- Hood over a steel robot arm with its steering gears, drives and cables. It lifts off for service.
- Datum: the steering axis and the top of the arm's roof; x points away from the body.
- Four posts with M6 threads end at 25 mm, at x = −250 and −60 mm, 100 mm to either side.
- A motor and gearbox, 110 mm across, rise through the hood at x = −155 mm. Cable couplers on a plate 92 mm wide stand behind them, at x = −290 mm. Up to 24 mm the plate is 234 mm wide, and closes the hood's back over the roof. A separate cap, 140 mm wide, is bonded over both.
- A lamp with an M16 stem sits on the steering axis.
- The arm's floor lies 110 to 130 mm below the roof's top. It is up to 136 mm to either side and ends at x = 156 mm.
- Below, turning parts come up to −157 mm. The body's foot plate, its top at −135 mm, reaches x = −300 mm.
- The swing barrel's skin is at x = −315 mm.
- Branches, sun, hosing; 400 a year.

A large, light shell, open below and at the back, suits thermoforming. I use ASA for its resistance to sunlight, with walls of 3 mm. Over a hood 183 mm deep the sheet stretches to about 2.3 times its area, so it starts at about 7 mm; a 3 mm sheet would thin to 1.3 mm. It is blown to a bubble first, so that it thins evenly. One tool makes all 400, and openings are routed afterwards.

The inside of the top rests on the posts. The side walls lean by 3° so that the shell leaves the tool, and they pass the arm's floor with a few millimetres to spare. The skirt ends at −155 mm, below the floor's edge, so water drips clear of the arm.

Toward the barrel the skirt rises by about 40 mm, so its back corners lie 20 mm above the foot plate's top.

The top has a round opening of 60 mm radius for the motor. It runs on as a 96 mm slot through the back edge, so the hood lifts off past the couplers. Facets and 10 mm radii stiffen the shell. The post holes are 8 mm for M6, to let the plastic grow.

The model, in CadQuery:

```python
"""Head cover. The steering axis is x = y = 0; the top of the arm's roof lies at z = 1050."""

import math
import cadquery as cq

UP = (0, 0, 1)
DOWN = (0, 0, -1)
WEST = (-1, 0, 0)


def grid(xs, ys):
    return [(x, y) for x in xs for y in ys]


def both(v):
    return (-v, v)


MODULE = 5
GEAR_TEETH = 43
PINION_TEETH = 19
PINION_X = -MODULE * (GEAR_TEETH + PINION_TEETH) / 2
HEAD_POSTS = grid((-250, -60), both(100))
SKIN, SKIN_R, DRAFT = 3, 10, 3
LEAN = math.tan(math.radians(DRAFT))
HEAD_Z, HEAD_TOP, HEAD_HALF, HEAD_BACK, HEAD_NOSE = 895, 1078, 144, -314, 166
HEAD = [((0, 0, HEAD_TOP), UP), ((35, 0, HEAD_TOP), (0.75, 0, 1)), ((HEAD_NOSE, 0, HEAD_Z), (1, 0, LEAN)),
        *[facet for s in both(1) for facet in (((0, s * HEAD_HALF, HEAD_Z), (0, s, LEAN)), ((HEAD_NOSE, s * 100, HEAD_Z), (0.6, s * 0.8, LEAN)), ((-245, s * HEAD_HALF, HEAD_Z), (-0.25, s, 1.1 * LEAN)))],
        ((163, 0, 958), (1, 0, 0.55)), *[((35, s * 122, HEAD_TOP), (0.55, s, 0.8)) for s in both(1)]]  # a chamfer runs round the slope
HEAD_TRIM = ((-215, 0, HEAD_Z), (-0.4, 0, -1))  # the skirt rises toward the barrel
HEAD_HOLE_R, HEAD_SLOT = 60, (HEAD_BACK - 16, 96)  # opening under the cap: round the motor, and a slot that runs out at the back
COVER_HOLE = 8  # lets the plastic grow and shrink round an M6 screw
HEAD_HOLES = [(COVER_HOLE, HEAD_POSTS), (16.5, [(0, 0)])]


def trim(body, cuts, inset=0):
    """Takes off what lies beyond each plane."""
    for point, normal in cuts:
        beyond = (
            cq.Workplane(cq.Plane(point, normal=normal))
            .workplane(offset=-inset)
            .rect(4000, 4000)
            .extrude(2000)
        )
        body = body.cut(beyond)
    return body


def inner_edge(e):
    c = e.Center()
    return max(abs(c.x), abs(c.y), abs(c.z - 750) - 200) < 449


def faceted(facets, inset=0, radius=SKIN_R):
    """The body that a cover's facets close, with rounded edges; it runs on where the cover is open."""
    block = cq.Workplane("XY", origin=(0, 0, 750)).box(900, 900, 1300)
    return trim(block, facets, inset).edges().filter(inner_edge).fillet(radius - inset)


cover = faceted(HEAD).cut(faceted(HEAD, SKIN))
cover = trim(cover, [((0, 0, HEAD_Z), DOWN), ((HEAD_BACK, 0, 0), WEST), HEAD_TRIM])

back, width = HEAD_SLOT
top = cq.Workplane("XY", origin=(0, 0, HEAD_TOP))
cover = cover.cut(top.center(PINION_X, 0).circle(HEAD_HOLE_R).extrude(-SKIN))
cover = cover.cut(top.center((PINION_X + back) / 2, 0).rect(PINION_X - back, width).extrude(-SKIN))
for d, spots in HEAD_HOLES:
    cover = cover.cut(top.pushPoints(spots).circle(d / 2).extrude(-SKIN))

result = cover
```
